If a robot's controller fails, a lug on the moving link runs against a fixed pin in a rubber-like sleeve. This is the pin, used at the two lowest joints.

- Seat: a blind bore in ductile iron, 20 H7, 46 mm deep.
- Sleeve: bore 19.6 mm, outside 34 mm, 30 mm long, standing on the seat's face.
- The lug touches the sleeve from 10 to 30 mm above that face at the second joint, and from 15 to 30 mm at the first.
- Largest steady push: 1,500 N m from the drive and 530 N m from the arm's weight, at 112 mm radius, or 18 kN. The pin must not bend under it.
- At full speed the pin may bend, but the casting must survive.
- A bent pin has to come out from the front, as nothing reaches behind it.
- Dust and spatter; 1,200 a year.

The pin is a part to be sacrificed, so it should be simple to make and easy to pull. It is a plain turned and ground bar, 77 mm long: 45 mm in the iron and 32 mm outside, just more than the sleeve.

The push acts about 20 mm above the seat. 18 kN x 20 mm gives 360 N m, and on a 20 mm section that is about 460 MPa. 42CrMo4 carries this without bending if the bar is bought quenched and tempered, with a yield point of 750 MPa. Soft-annealed, at about 420 MPa, it would bend, as mild steel would. Of the 45 mm of depth, the tapered end leaves 42 mm to bear, and the pressure at the bore's mouth stays near 145 MPa, which ductile iron takes. When the pin bends, near 50 kN, it rises to about 400 MPa, so the bore is to be tested.

The diameter is 20.03 mm, so the pin presses into its bore and also grips the sleeve. The inner end tapers to 18 mm to start it straight. An M10 thread in the outer end, 15 mm deep, takes a puller. At the tightest fit, 0.03 mm, the bore grips with about 105 MPa on 2,650 mm2; at a friction of 0.12 the pin takes 33 kN to draw, and more once it is bent. An M8 screw of class 8.8 bears 21 kN, and one of class 12.9 only 35 kN. An M10 screw of class 12.9 bears 56 kN; the puller needs that class, as one of 8.8 bears only 34 kN. The hole for the thread ends 12 mm above the seat, clear of the section that bends. The pin is blackened.

CAD program (CadQuery, mm):

```python
"""Stop pin."""

import math
import cadquery as cq

LEAD = 0.5
NOSE = 20  # the slope of the taper at the inner end, in degrees
PITCH = 1.5
STOP_D = 20
STOP_SEAT = 45
STOP_OUT = 32
STOP_PRESS = 0.03
STOP_PIN_TAP = 10  # puller thread, for a class 12.9 screw: the pin takes 33 kN or more to draw
TAP_DEPTH = 15

r = (STOP_D + STOP_PRESS) / 2
nose_r = (STOP_D - 2) / 2
nose_length = (r - nose_r) / math.tan(math.radians(NOSE))

# The pin, with a taper at the inner end and a lead-in at the outer end
pin = (
    cq.Workplane("XZ")
    .polyline([
        (0, -STOP_SEAT),
        (nose_r, -STOP_SEAT),
        (r, -STOP_SEAT + nose_length),
        (r, STOP_OUT - LEAD),
        (r - LEAD, STOP_OUT),
        (0, STOP_OUT),
    ])
    .close()
    .revolve(360, (0, 0, 0), (0, 1, 0))
)

# The puller thread; the drill's full diameter goes past it
core = STOP_PIN_TAP - PITCH
thread_end = STOP_OUT - TAP_DEPTH
floor = thread_end - 2.5 * PITCH

thread = (
    cq.Workplane("XZ")
    .polyline([
        (0, STOP_OUT + LEAD),
        (STOP_PIN_TAP / 2, STOP_OUT + LEAD),
        (STOP_PIN_TAP / 2, thread_end),
        (core / 2, thread_end),
        (core / 2, floor),
        (0, floor - 0.18 * core),
    ])
    .close()
    .revolve(360, (0, 0, 0), (0, 1, 0))
)

result = pin.cut(thread)
```
